When a spraying drone is folded, each of its four arms snaps by hand into a clip on the frame's side rail. From the rail's outer face and long middle line, the arm's 40 mm tube lies with its axis 73 mm out and 45.6 mm to one side, slanted 15° to the rail, and it arrives from outside. Two M4 blind nuts, 28 mm apart along the rail and 19 mm from the middle line on the tube's side, have heads 6.9 mm across, standing 0.5 mm proud. The arm should go in and out with a firm push of 60 to 120 N, in sun, cold mornings and spray; 1,600 clips are needed a year.

The jaw must spread and recover thousands of times without marking the tube, which suits a hard TPU. At 1,600 a year a mould pays.

The tube lies aslant across a jaw 16 mm wide, so it needs more height than its 40 mm. The lips stand 39.4 mm apart, and each gives about 3 mm as the tube passes. Holding force is estimated at 90 N, still to be measured. A slot behind the seat, about 16 mm deep, lengthens the two jaw arms so that they bend more easily.

The mould parts on the clip's mid-plane. Pockets from both sides leave a 3.6 mm web with a rim round it, which keeps the long bracket stiff without a thick lump that would sink as it cools.

The foot is 4 mm thick and 42 mm long. Its screw holes are countersunk underneath, so it sits flat over the nuts' heads.

The part in build123d (millimetres):

```python
"""Stow clip."""

import math
from build123d import *

SLOPE = 15
RAIL_OUT = 155
CLIP_U, CLIP_BOLT_U, CLIP_BOLT_W, CLIP_T, CLIP_FOOT = 135, 14, 19, 16, 4
PIN_Y = 204
ARM_RISE = 79
PIN_OFF = 24
DRAFT = 1
CUT = Mode.SUBTRACT


def sin(angle):
    return math.sin(math.radians(angle))


def cos(angle):
    return math.cos(math.radians(angle))


def tan(angle):
    return math.tan(math.radians(angle))


def both(half):
    """An outline that is symmetric about its first axis, from one half."""
    return [*half, *[(p[0], -p[1], *p[2:]) for p in reversed(half)]]


def inset(points, by):
    """The outline moved inward; a corner's radius follows it."""
    turn = math.copysign(1, sum(p[0] * q[1] - q[0] * p[1] for p, q in zip(points, points[1:] + points[:1])))
    moved = []
    for before, p, after in zip(points[-1:] + points[:-1], points, points[1:] + points[:1]):
        a, b = (Vector(p[:2]) - Vector(before[:2])).normalized(), (Vector(after[:2]) - Vector(p[:2])).normalized()
        shift = Vector(-a.Y - b.Y, a.X + b.X) * (turn * by / (1 + a.dot(b)))
        radius = [max(p[2] - by * turn * math.copysign(1, a.cross(b).Z), 0.5)] if len(p) > 2 else []
        moved.append((p[0] + shift.X, p[1] + shift.Y, *radius))
    return moved


def outline(points):
    """A face through corners (x, y) or (x, y, radius)."""
    corners = []
    for before, p, after in zip(points[-1:] + points[:-1], points, points[1:] + points[:1]):
        here = Vector(p[:2])
        if len(p) > 2:
            a, b = (Vector(before[:2]) - here).normalized(), (Vector(after[:2]) - here).normalized()
            half = a.get_angle(b) / 2
            corners.append([here + a * (p[2] / tan(half)), here + (a + b).normalized() * (p[2] / sin(half) - p[2]), here + b * (p[2] / tan(half))])
        else:
            corners.append([here])
    edges = []
    for corner, following in zip(corners, corners[1:] + corners[:1]):
        if len(corner) == 3:
            edges.append(Edge.make_three_point_arc(*corner))
        if (corner[-1] - following[0]).length > 1e-6:
            edges.append(Edge.make_line(corner[-1], following[0]))
    return Face(Wire(edges))


def box(x0, x1, y0, y1, *radius):
    return [(x0, y0, *radius), (x1, y0, *radius), (x1, y1, *radius), (x0, y1, *radius)]


def taper(points, start, end, draft=DRAFT, plane=Plane.XY, mode=Mode.ADD):
    """A solid between two offsets of a plane, with draft: the outline holds at start and draws in toward end."""
    loft([plane.offset(start) * outline(points), plane.offset(end) * outline(inset(points, abs(end - start) * tan(draft)))], ruled=True, mode=mode)


def rod(places, d, start, end, plane=Plane.XY, mode=Mode.ADD, draft=0):
    """Round bosses along a plane's normal, d across at start."""
    for place in places:
        foot = Plane(plane.from_local_coords((*place, start)), plane.x_dir, plane.z_dir * math.copysign(1, end - start))
        height = abs(end - start)
        add(Solid.make_cone(d / 2, d / 2 - height * tan(draft), height, foot) if draft else Solid.make_cylinder(d / 2, height, foot), mode=mode)


def bore(places, d, start, end, plane=Plane.XY, draft=0):
    rod(places, d, start, end, plane, CUT, draft)


END = Plane.YZ  # sketch in (y, z), extrude along +x
CLIP_SEAT = (PIN_Y + PIN_OFF - RAIL_OUT, (ARM_RISE - CLIP_U * sin(SLOPE)) / cos(SLOPE))  # the folded tube, from the rail's face and middle
CLIP_JAW = [(0, 31), (21, 28.5), (23, 25), (11, 19.7), (1, 23.4), (-10, 21.8, 12), (-19.7, 10), (-19.7, 5), (-36, 4, 3.5)]  # about the seat; the tube lies aslant in it and spreads the lips to pass
CLIP_CORE, CLIP_SINK = [(0, 28.4), (12, 26.8), (11, 24.8), (1, 25.9), (-11, 24.6), (-24, 10), (-40, 8)], 8


def clip_moulding():
    """As moulded, before its screw holes are drilled. x out from the rail's outer face, y from its middle line toward the tube, z along the rail from the clip's mid-plane."""
    x, y = CLIP_SEAT
    jaw, core = ([(x + a, y + b, *radius) for a, b, *radius in both(half)] for half in (CLIP_JAW, CLIP_CORE))
    with BuildPart() as clip:
        for way in (-1, 1):
            taper([(1, 2), (1, 29), (28, y + 26), (42, y + 32), *jaw, (36, y - 33)], 0, way * CLIP_T / 2)
            loft([Pos(0, 0, z) * outline(box(0 + lean, CLIP_FOOT - lean, -6 + lean, 29.5 - lean)) for z, lean in ((0, 0), (way * 21, 0.19))], ruled=True)
            taper([(4.2, 6), (4.2, 28), (29.5, y + 22), (43, y + 28.5), *core, (36, y - 29.5)], way * CLIP_T / 2, way * 1.8, mode=CUT)
    return clip.part


with BuildPart() as clip:
    add(clip_moulding())
    holes = [(CLIP_BOLT_W, z) for z in (-CLIP_BOLT_U, CLIP_BOLT_U)]
    bore(holes, 4.5, -1, CLIP_FOOT + 1, END)
    bore(holes, CLIP_SINK, 0, 2, END, 45)  # takes the rivet nuts' heads

result = clip.part
```
